Two fans under a drone's belly plate cool a power converter above it. Their air must stay on the heat sink's fins and must not reach the electronics around. Design the walls that guide it.

Datum: the plate's top face, in the middle of the sink.

- The sink's flat underside is 20.8 mm up. Its fins hang down to 0.8 mm, over 35.5 × 134 mm, and run lengthwise.
- Air enters through two windows, 34 wide × 46 long, centred 28.5 mm fore and aft. It leaves through two of 36 × 16, centred 63.5 mm fore and aft.
- Four metal posts, 4.2 mm thick, carry the sink at ±23 across and ±33 along.
- Four ST2.9 screws pass down through the plate into the fan box at ±14 across and ±77 along; you may use them.
- Leave 1 mm under the sink for a foam seal.

Fan pressure is 55 Pa at most. The sink may reach 80 °C. 100 pieces a year.

Air that slips past the fins cools nothing, so the walls stand close: 37 mm apart inside, which leaves 0.75 mm beside the outer fins. Lengthwise the inside is 143 mm, so it ends exactly with the outlet windows. The plate closes the duct below and the sink closes it above.

It is 19.8 mm high, which leaves the 1 mm for the seal. At 55 Pa a 1 mm wall is enough. At the top it widens into a rim 2.2 mm across, as a land for the foam. The rim passes the posts with 0.2 mm to spare, so it cannot be wider.

Two ears at each end, 1.6 mm thick, lie under the heads of the fan box's screws. A bead of sealant closes the foot.

I sinter it in PA12: a thin frame with a rim and ears needs no tool at 100 a year, and the seal keeps it off the hot sink.

CAD program (CadQuery, mm):

```python
"""Air duct. Stands on the belly round the fins, on a bead of sealant. The heat sink is its lid, and touches only the foam on its rim."""

import cadquery as cq

M3_CLEAR = 3.4
BELLY_T = 1.21
EAR_T = 1.6
DUCT, DUCT_WALL = (37, 143), 1  # inside; it keeps the fans' air on the fins and out of the hub
DUCT_RIM = 2.2
DUCT_SEAL_T = 1
FAN_BOX_SCREWS = (28, 154)
POWER_POST = 22


def slab(size, z, radius):
    """A box with rounded upright edges, between two heights."""
    return (
        cq.Workplane("XY", origin=(0, 0, min(z)))
        .box(*size, abs(z[1] - z[0]), centered=(True, True, False))
        .edges("|Z")
        .fillet(radius)
    )


DUCT_H, DUCT_OUTSIDE = POWER_POST - BELLY_T - DUCT_SEAL_T, [side + 2 * DUCT_RIM for side in DUCT]

duct = slab([side + 2 * DUCT_WALL for side in DUCT], (0, DUCT_H), DUCT_WALL + 0.5)
duct = duct.union(slab(DUCT_OUTSIDE, (DUCT_H - DUCT_WALL, DUCT_H), DUCT_RIM + 0.5))

ear = slab((8, 12), (0, EAR_T), 3)
for x in (-FAN_BOX_SCREWS[0] / 2, FAN_BOX_SCREWS[0] / 2):
    for y in (-FAN_BOX_SCREWS[1] / 2 + 2, FAN_BOX_SCREWS[1] / 2 - 2):
        duct = duct.union(ear.translate((x, y, 0)))

duct = duct.cut(slab(DUCT, (0, DUCT_H), 0.5))
duct = duct.cut(cq.Workplane("XY").rarray(*FAN_BOX_SCREWS, 2, 2).circle(M3_CLEAR / 2).extrude(EAR_T))

result = duct
```
